At each end of a row of battery cells, the current passes from the last cell's pole to a bolted copper lead. This part makes that link.

Datum: centre of the pole's top face; outboard is away from the row.
- Pole: aluminium, 16 mm across, for a permanent joint.
- Lead: copper, 25 mm wide, clamped on top of the part by an M8 bolt 43.35 mm outboard. The captive flange nut below has its top face 10 mm above the datum.
- Small fuses are welded on by nickel tabs 4 mm wide, centred 10 mm outboard and 13.5 mm inboard. They need flat metal.
- Ribs 41.5 mm apart, centred on the pole, limit the width.
- Current: 280 A for over an hour, in still air inside a sealed case.
- Quantity: 60,000 a year.

The pole is aluminium, so I use aluminium 1350, which can be laser welded to it and conducts well. The ribs allow 41.5 mm; I take 40. At 3.04 thick the full section is 122 mm2, and 280 A makes 2.3 A/mm2.

The nut's seat lies 10 mm above the pole, so the strip steps up by 10 at 45 degrees, with an inside radius of 4. The step's corner is 15 outboard, and the metal is flat to 12.7. That holds the fuse tab, which ends at 12. Inboard the strip runs to 16, just past the other tab at 15.5. The upper end reaches 12.5 past the bolt, which gives the 25 mm lead a lap of at least 25 by 25. The bolt hole is 9; a hole of 6 sits over the pole.

At 60,000 a year a progressive die pierces, cuts and bends it. Nickel plating keeps aluminium oxide out of the bolted joint with the copper.

The part in FreeCAD (millimetres):

```python
"""End tab."""

import math

import FreeCAD as App
import Part
from FreeCAD import Vector


def slope(degrees):
    return math.tan(math.radians(degrees))


CLEARANCE = {3: 3.4, 4: 4.5, 5: 5.5, 6: 6.6, 8: 9}
CELL_T = 71.7
CELL_COUNT = 6
CELL_GAP = 2.8
FILM_T = 0.5
CELL_PITCH = CELL_T + CELL_GAP
CELL_X = [(k - (CELL_COUNT - 1) / 2) * CELL_PITCH for k in range(CELL_COUNT)]
ROW_END = CELL_X[-1] + CELL_T / 2
PLATE_FACE = ROW_END + FILM_T
SCREW_LINE = 7
PLATE_X = PLATE_FACE + SCREW_LINE
BUSBAR_W, BUSBAR_T, BUSBAR_END, WELD_HOLE, BEND_R = 40, 3.04, 16, 6, 4
TAB_RISE = 10
TAB_STEP = 15
BAR_W = 25
BAR_CORNER = 3


def edges_at(shape, points):
    """The edges whose middles lie at the given points."""
    return [e for e in shape.Edges if any(e.CenterOfMass.distanceToPoint(p) < 0.01 for p in points)]


bolt = PLATE_X - CELL_X[-1]
end = bolt + BAR_W / 2

# The step rises at 45 degrees, so its mitred corners lie this far along x from those of the middle line
mitre = BUSBAR_T / 2 * slope(45 / 2)
lower = [
    Vector(-BUSBAR_END, 0, 0),
    Vector(TAB_STEP + mitre, 0, 0),
    Vector(TAB_STEP + TAB_RISE + mitre, 0, TAB_RISE),
    Vector(end, 0, TAB_RISE),
]
upper = [
    Vector(-BUSBAR_END, 0, BUSBAR_T),
    Vector(TAB_STEP - mitre, 0, BUSBAR_T),
    Vector(TAB_STEP + TAB_RISE - mitre, 0, TAB_RISE + BUSBAR_T),
    Vector(end, 0, TAB_RISE + BUSBAR_T),
]
profile = Part.Face(Part.makePolygon(lower + upper[::-1] + lower[:1]))
profile.translate(Vector(0, -BUSBAR_W / 2, 0))
bar = profile.extrude(Vector(0, BUSBAR_W, 0))

# Bends, inside and outside
bar = bar.makeFillet(BEND_R, edges_at(bar, [upper[1], lower[2]]))
bar = bar.makeFillet(BEND_R + BUSBAR_T, edges_at(bar, [lower[1], upper[2]]))

# Rounded corners at both ends
corners = [
    Vector(x, y, z + BUSBAR_T / 2)
    for x, z in ((-BUSBAR_END, 0), (end, TAB_RISE))
    for y in (-BUSBAR_W / 2, BUSBAR_W / 2)
]
bar = bar.makeFillet(BAR_CORNER, edges_at(bar, corners))

for x, z, d in ((0, 0, WELD_HOLE), (bolt, TAB_RISE, CLEARANCE[8])):
    bar = bar.cut(Part.makeCylinder(d / 2, BUSBAR_T + 2, Vector(x, 0, z - 1)))

result = bar
Part.show(result)
```
